- Upper half of a small spring strut on a toy vehicle; a rod slides in it without oil.
- Datum: upper pivot axis, measuring along the strut.
- Pivot: a screw with a 4 mm shoulder turns in the body's tower and threads into this part, 2.6 mm thread, 6.5 long. The tower's face is 3.7 mm from the strut's centreline. The tower is 3.4 mm thick and ends at 5.5 mm.
- Spring: 13 mm outside, 10.8 inside; its upper end sits at 8 mm.
- Rod: 4 mm stem. Its tip is at 20.1 mm extended and 8.5 mm at full bump.
- The shoulder on the rod comes up to 30.4 mm at full bump. This part must stop it there and take 160 N.
- Swings 5.6° in use. Grit and damp.
- 200,000 a year.

Dry sliding against a plastic rod suggests acetal. The part is moulded lying down, with one slide drawing the bore.

The tube is 7.5 mm outside, so the spring passes over it freely. The bore is 4.3 mm and opens slightly toward the mouth for draft. The mouth ends at 30.4 mm, where it meets the rod's shoulder, so the tube itself is the bump stop and the spring is never crushed solid. Extended, the stem still has 10 mm of guidance.

A 15 mm flange carries the spring at 8 mm, with a 10.4 mm spigot to centre it. The neck behind it is 6.6 x 6 mm: 160 N over 39.6 mm² is 4 MPa. But the tower takes the load to one side, 5.4 mm from the centreline, and that bends the neck: 864 N mm over 39.6 mm³ adds up to 22 MPa. That makes 26 MPa in all, and acetal yields at about 65 MPa. A neck 3 mm thick would see 95 MPa and give way. At 6 mm it still clears the tower by 0.7 mm. So thick a lump may hold a small void after moulding, but in its middle, where the bending stresses it least. The eye is 7 mm wide, to take the whole 6.5 mm thread.

The bore is closed at its upper end, so a 1.5 mm cross hole lets the air out as the rod comes in.

The model, in CadQuery:

```python
"""Shock sleeve."""

import math
import cadquery as cq


def tan(angle):
    return math.tan(math.radians(angle))


def polar(start, length, angle):
    return start[0] + length * math.cos(math.radians(angle)), start[1] + length * math.sin(math.radians(angle))


def bearing(start, end):
    return math.degrees(math.atan2(end[1] - start[1], end[0] - start[0]))


DRAFT = 1
LEAD_IN = 0.4
PILOT_D = 2.05
AXLE = (0, 42.5)
HINGE, HINGE_TRAVEL = (-52, 39), 10  # the strut's lower eye swings about this point, by 10 degrees to full bump
HOUSING_REAR = 17
SHOCK_FOOT = (HOUSING_REAR, 13.5)
SHOCK_TOP = (-14, 97)
SHOCK_BOTTOM = (AXLE[0] + SHOCK_FOOT[0], AXLE[1] + SHOCK_FOOT[1])
SHOCK_SHUT = polar(HINGE, math.dist(HINGE, SHOCK_BOTTOM), bearing(HINGE, SHOCK_BOTTOM) + HINGE_TRAVEL)  # its lower eye at full bump
SHOCK_SHUT_L = math.dist(SHOCK_TOP, SHOCK_SHUT)
SEAT_Z, SEAT_D, SEAT_T, SPIGOT_D, SPIGOT_H = 8, 15, 1.8, 10.4, 1.4
SLEEVE_D, SLEEVE_BORE, SLEEVE_EYE, VENT_D = 7.5, 4.3, (7, 7), 1.5  # inside the spring
NECK = (6.6, 6)  # width, and thickness along the pivot, which holds the eye from one side and bends the neck


def shock_end(stem_d, stem_z, eye):
    """Eye, neck, spring seat and stem of a shock part. The seat's faces are slightly coned, as it is moulded lying down."""
    eye_d, eye_w = eye
    cone = SEAT_D / 2 * tan(DRAFT)
    back, spigot = SEAT_Z - SEAT_T, SEAT_Z + SPIGOT_H
    stem = (
        cq.Workplane("XZ")
        .polyline([
            (0, back - cone),
            (SEAT_D / 2, back),
            (SEAT_D / 2, SEAT_Z - cone / 6),
            (SPIGOT_D / 2, SEAT_Z + cone / 8),
            (SPIGOT_D / 2 - 0.3, spigot - cone / 2),
            (stem_d / 2, spigot),
            (stem_d / 2, stem_z - LEAD_IN),
            (stem_d / 2 - LEAD_IN, stem_z),
            (0, stem_z + cone / 3),
        ])
        .close()
        .revolve(360, (0, 0, 0), (0, 1, 0))
    )
    neck_h = back + 0.5
    neck = (
        cq.Workplane("XZ")
        .center(0, neck_h / 2)
        .rect(NECK[0], neck_h)
        .extrude(NECK[1] / 2, both=True, taper=DRAFT)
    )
    boss = cq.Workplane("XZ").circle(eye_d / 2).extrude(eye_w / 2, both=True, taper=DRAFT)
    return stem.union(neck).union(boss)


SLEEVE_L = SHOCK_SHUT_L - SEAT_Z - SPIGOT_H  # its mouth meets the rod's seat at full bump


def make_shock_sleeve():
    root, tip = SEAT_Z - 0.5, SLEEVE_L + 1
    bore = cq.Solid.makeCone(
        SLEEVE_BORE / 2, SLEEVE_BORE / 2 + (tip - root) * tan(0.3), tip - root, cq.Vector(0, 0, root)
    )
    pilot = cq.Workplane("XZ").circle(PILOT_D / 2).extrude(SEAT_D, both=True)
    vent = (
        cq.Workplane("XZ")
        .center(0, SEAT_Z + SPIGOT_H + VENT_D)
        .circle(VENT_D / 2)
        .extrude(SEAT_D, both=True)
    )
    return shock_end(SLEEVE_D, SLEEVE_L, SLEEVE_EYE).cut(cq.Workplane(obj=bore)).cut(pilot).cut(vent)


result = make_shock_sleeve()
```
